A robot carries a swivel antenna of 23 g at each side of its deck, and this part holds the antenna's coaxial socket; both sides should use the same part, 100 a year. Taking the socket's axis as datum, it runs parallel to the deck's edge, 12 mm outside it and 4 mm below the deck's underside, with a moving track 12 mm below the axis. The socket's threaded barrel is 6.35 mm across, 5.9 over its flat, and 13 mm long, of which a nut takes 2 mm and the antenna's 13 mm coupling must get 6; M3 screws come down through the deck 19 and 31 mm inboard of the axis, 12.5 mm from the socket's shoulder toward the antenna, and the coupling is tightened by hand.

The barrel sets the thickness at the socket: 13 - 2 - 6 leaves 5 mm, and I use a 3.5 mm leaf. Its hole is D-shaped, 6.5 mm with a flat at 6.05, so the socket can't turn while the coupling is tightened.

The leaf is a round ear 13 mm across, which keeps 5.5 mm off the track. It tapers into a foot 8 mm thick. Since the axis lies 4 mm below the deck, that foot is centred on it and just touches the underside. The part is therefore the same both ways up, and turning it over makes the other side's bracket.

The foot is threaded M3 right through, so screws work from either face. It starts 7 mm from the axis and leaves 0.5 mm round the coupling.

A thin leaf on a thick foot suits milling from 7075 bar; bent sheet couldn't give both. It is coated black.

The part in CadQuery (millimetres):

```python
"""Antenna bracket. The same both ways up, so that it serves either side of the deck."""

from math import cos, radians, sin, tan
import cadquery as cq

MOUNT_LEAF_T = 3.5
MOUNT_EAR_D = 13
MOUNT_HOLE = 6.5
MOUNT_TAPER = 14
MOUNT_BLEND = 6
MOUNT_FOOT_L, MOUNT_FOOT_T, MOUNT_FOOT_Y, MOUNT_SCREW_X, MOUNT_SCREW_Y = 18, 8, (7, 37), -9, (19, 31)
MOUNT_FLAT = 6.05


def bracket_body():
    """The antenna bracket seen along the socket: a round ear that tapers into the foot."""
    r, half, far, taper = MOUNT_EAR_D / 2, MOUNT_FOOT_T / 2, MOUNT_FOOT_Y[1], radians(MOUNT_TAPER)
    x, y = r * sin(taper), r * cos(taper)
    waist = x + (y - half) / tan(taper)
    return (
        cq.Workplane("YZ", origin=(-MOUNT_FOOT_L, 0, 0))
        .moveTo(x, -y)
        .lineTo(waist, -half)
        .lineTo(far, -half)
        .lineTo(far, half)
        .lineTo(waist, half)
        .lineTo(x, y)
        .threePointArc((-r, 0), (x, -y))
        .close()
        .extrude(MOUNT_FOOT_L + MOUNT_LEAF_T)
        .edges("|X")
        .filter(lambda e: abs(e.Center().y - waist) < 0.1)
        .fillet(MOUNT_BLEND)
    )


def socket_hole():
    """The D-shaped hole of an SMA bulkhead socket, which keeps it from turning"""
    r = MOUNT_HOLE / 2
    flat = MOUNT_FLAT - r
    half = (r**2 - flat**2) ** 0.5
    return (
        cq.Workplane("YZ")
        .moveTo(flat, -half)
        .lineTo(flat, half)
        .threePointArc((-r, 0), (flat, -half))
        .close()
        .extrude(MOUNT_LEAF_T)
        .edges("|X")
        .fillet(1.6)
    )


# room for the antenna's coupling
coupling_room = (
    cq.Workplane("XY")
    .box(MOUNT_FOOT_L, 2 * MOUNT_EAR_D, 2 * MOUNT_EAR_D, centered=(False, False, True))
    .translate((-MOUNT_FOOT_L, MOUNT_FOOT_Y[0] - 2 * MOUNT_EAR_D, 0))
)

bracket = (
    bracket_body()
    .cut(coupling_room)
    .cut(socket_hole())
    .copyWorkplane(cq.Workplane("XY", origin=(0, 0, MOUNT_FOOT_T / 2)))
    .pushPoints([(MOUNT_SCREW_X, y) for y in MOUNT_SCREW_Y])  # M3
    .hole(3)
)

result = bracket
```
